A carbon leaf spring ends inside the foam forefoot of a prosthetic foot, and its edge would cut its way through the sole over many steps. Design what prevents that.

The spring's tip is a half-round of 35 mm radius, 70 mm wide and 3.6 mm thick. Its underside is flat for 40 mm back from the tip, then thickens. Your part is glued to that flat, and urethane foam is then poured round both and must bond to it. In a stumble allow for 5 kN over this area, about 2.2 MPa. The part must bend with the spring and add no stiffness worth counting. Keep it under 3 mm thick and within 4 mm of the spring's edge, so that enough sole is left. Damp and sweat reach it. Quantity: 5,000 a year.

Aramid cloth resists cutting, bends freely with the spring and gives the foam a weave to hold. A metal or hard plastic cap would only put a second hard edge in the sole. At 2.2 MPa the pressure is no problem for the cloth; the edge is what matters.

I make it 2 mm thick and cut it flat from strip on a steel-rule die, a cheap tool that gives the whole outline in one stroke.

The front is a half-round of 36.5 mm radius, 1.5 mm more than the spring's, so the edge of the tip lands on cloth. The piece is 73 mm wide and 42 mm long, which takes it back to about where the spring starts to thicken. The two rear corners are rounded to 4 mm, so that no sharp point is left in the foam.

The part in CadQuery (millimetres):

```python
"""Toe guard."""

import cadquery as cq

plate_ball_w = 70
guard_t, guard_l, guard_margin, guard_corner = 2, 42, 1.5, 4
guard_r = plate_ball_w / 2 + guard_margin


def make_toe_guard():
    return (
        cq.Workplane("XY")
        .moveTo(guard_r, -guard_r)
        .threePointArc((0, 0), (guard_r, guard_r))
        .lineTo(guard_l, guard_r)
        .lineTo(guard_l, -guard_r)
        .close()
        .extrude(guard_t)
        .edges("|Z and >X")
        .fillet(guard_corner)
    )


result = make_toe_guard()
```
